- Stands between a motor's front end turns and the earthed metal spigot around them.
- Datum: the stator stack's front face, measured outward along the axis.
- End turns: 43.8 mm outside diameter, from 3.0 to 8.4 mm.
- Spigot: at least 44.9 mm inside diameter; it reaches in to 3.5 mm from the stack. Metal ribs lie across the space at 10.5 mm.
- Slot insulation stands out to 1.5 mm from the stack.
- The spigot is pushed over this part blind, at final assembly.
- 162 V supply, 1800 V test; up to 120 °C, cut off at 130 °C. The winding is varnished with this part on it.
- 3,000 a year.

Only 0.55 mm of radius separates wire from metal, too little to trust to air when the turns are laced by hand. A closed ring of PET fills part of it and also keeps the turns round while the varnish sets.

I cut it from spirally wound tube, which has no overlap to stand proud. The wall is 0.25 mm. A 43.84 mm bore slips over the turns, and the 44.34 mm outside leaves about 0.3 mm to the spigot at its tightest, so the spigot goes on without scraping.

The length of 7.7 mm comes from the ends. Placed from 2.0 to 9.7 mm, the band runs past the turns by 1.0 mm toward the stack and 1.3 mm toward the ribs, and still touches neither the slot insulation nor the ribs. The varnish holds it; it needs no other feature.

The model, in FreeCAD:

```python
"""Outer band. z = 0 is the end toward the ribs, 9.7 mm from the stack's front face; z runs toward the stack."""

import FreeCAD as App
import Part
from FreeCAD import Vector

SLOT_PLAY = 0.02
OUTER_TIER = 19.95
TIER_W = 3.9
BAND_T = 0.25
BAND_L = 7.7
OUTER_BAND_D = 2 * (OUTER_TIER + SLOT_PLAY + BAND_T) + TIER_W
d = OUTER_BAND_D
bore = OUTER_BAND_D - 2 * BAND_T
width = BAND_L

ring = Part.makeCylinder(d / 2, width)
ring = ring.cut(Part.makeCylinder(bore / 2, width + 2, Vector(0, 0, -1)))

result = ring
Part.show(result)
```
